- Shaft of a 100 W servo motor: 0.95 N m peak, 4,000 rpm. 20,000 a year, at low cost.
- Datum: mounting face, z = 0, rearward positive.
- Coupling: 8 h6, end at z = -30, key 3 × 3 × 18 mm. Belt pull 78 N at z = -17; thrust 39 N.
- Front bearing: 10 mm bore, z = -1.5 to 6.5, held in front by a 0.8 mm snap ring.
- Rotor: 12 mm bores, bonded; balance rings and cores fill z = 14 to 55. The cores share a key, 3 × 3 × 28 mm, centred at z = 34.5.
- Rear bearing: 8 mm bore, z = 69 to 76, pushed forward with 60 N.
- Encoder: a 6 mm socket from z = 80 to 86.5, to be fixed at any angle.

Bearings, rings and cores go on from one end or the other, so the diameters fall away from one collar. It is 13.5 mm across, from z = 6.5 to 14: the front bearing seats on one side and the rotor on the other. Turned C45, ground between centres on its seats, is enough. The worst bending is at the step from 8 to 10 mm, 78 N × 13 mm / 50 mm³ = 20 MPa.

Narrow reliefs beside the ground shoulders let the wheel run out, so the rings seat flat. Behind the rotor a 10.5 mm neck leads to the rear bearing's shoulder.

Both keyways are 2.98 mm wide, so the keys are held by their flanks. The front one is open at the shaft's end. The rear end is a plain round stub, 5.98 mm across and ending at z = 86. With no flat on it, the encoder can be clamped at whatever angle suits the magnets.

The part in OpenSCAD (millimetres):

```openscad
// Shaft.

$fn = 96;

lead_in = 0.5;
edge_break = 0.3;
hole_break = 0.2;
journal_fit = 0.005;  // k5 under the bearings
slip_fit = 0.02;  // off the shaft
glue_gap = 0.03;
front_bearing = [10, 26, 8];  // 6000-2Z
rear_bearing = [8, 22, 7];  // 608-2Z
flange_t = 5.5;
front_bearing_at = -1.5;
keeper_at = front_bearing_at + front_bearing[2];
spigot_h = 3.5;
housing_len = 67;
bracket_at = flange_t + housing_len;
rear_bearing_at = bracket_at - spigot_h;
sheet_t = 0.5;
sheets = 72;
stack_at = 16.5;
stack_len = sheets * sheet_t;  // the rotor's cores are together as long as the stator's stack of sheets
stack_end = stack_at + stack_len;
shaft_out = 30;
shaft_d = 8;
shaft_end_len = 26;
key_w = 3;
key_len = 18;
keyway_depth = 1.8;
key_setback = 0.5;
keyway_w = 2.98;  // P9: the key is tapped in, and its flanks hold it
centre_hole_d = 2.6;
snap_groove_d = 9.6;
snap_groove_w = 0.9;
collar_d = 13.5;
core_seat_d = 12;
neck_d = 10.5;
relief_w = 0.9;  // beside ground shoulders
relief_depth = 0.2;
stub_d = 6;  // round, so that the encoder can be set at any angle to the magnets
stub_end_at = 86;
core_key_len = 28;
balance_t = 2.5;

core_seat_at = stack_at - balance_t;
rear_journal_end = rear_bearing_at + rear_bearing[2] + lead_in;
key_at = key_setback - shaft_out;
stack_middle = stack_at + stack_len / 2;

// [diameter, start, end]
shaft_steps = [
    [shaft_d, -shaft_out, shaft_end_len - shaft_out],
    [front_bearing[0] + journal_fit, shaft_end_len - shaft_out, keeper_at],
    [collar_d, keeper_at, core_seat_at],
    [core_seat_d - glue_gap, core_seat_at, stack_end + balance_t + 1],
    [neck_d, stack_end + balance_t + 1, rear_bearing_at],
    [rear_bearing[0] + journal_fit, rear_bearing_at, rear_journal_end],
    [stub_d - slip_fit, rear_journal_end, stub_end_at],
];
collar_step = 2;
shaft_grooves = [
    [snap_groove_d, front_bearing_at - snap_groove_w, front_bearing_at],
    [front_bearing[0] - 2 * relief_depth, keeper_at - relief_w, keeper_at],
    [core_seat_d - 2 * relief_depth, core_seat_at, core_seat_at + relief_w],
    [rear_bearing[0] - 2 * relief_depth, rear_bearing_at, rear_bearing_at + relief_w],
];
centre_hole_depth = centre_hole_d / 2 / tan(30);

// Each step has a chamfer on the end that faces away from the collar.
function shaft_outline() = [
    for (k = [0 : len(shaft_steps) - 1])
        let (
            r = shaft_steps[k][0] / 2,
            start = shaft_steps[k][1],
            end = shaft_steps[k][2],
            c = k == 0 || k == len(shaft_steps) - 1 ? lead_in : edge_break
        )
        each concat(
            k <= collar_step ? [[r - c, start], [r, start + c]] : [[r, start]],
            k >= collar_step ? [[r, end - c], [r - c, end]] : [[r, end]]
        )
];

front = [[0, centre_hole_depth - shaft_out], [centre_hole_d / 2, -shaft_out]];
rear = [[centre_hole_d / 2, stub_end_at], [0, stub_end_at - centre_hole_depth]];

module half_section() {
    difference() {
        polygon(concat(front, shaft_outline(), rear));
        for (g = shaft_grooves)
            translate([g[0] / 2, g[1]])
                square([collar_d, g[2] - g[1]]);
    }
}

// Round-ended slot along z, cut outwards from its floor at y = floor_at.
module keyway(length, floor_at, middle) {
    translate([0, floor_at, middle])
        rotate([-90, 0, 0])
            linear_extrude(key_w)
                hull()
                    for (side = [-1, 1])
                        translate([0, side * (length - keyway_w) / 2])
                            circle(d = keyway_w);
}

difference() {
    rotate_extrude()
        half_section();
    // keyway, open at the end
    keyway(2 * key_len, shaft_d / 2 - keyway_depth, key_at);
    // keyway for the cores
    keyway(core_key_len + 2 * hole_break, core_seat_d / 2 - keyway_depth, stack_middle);
}
```
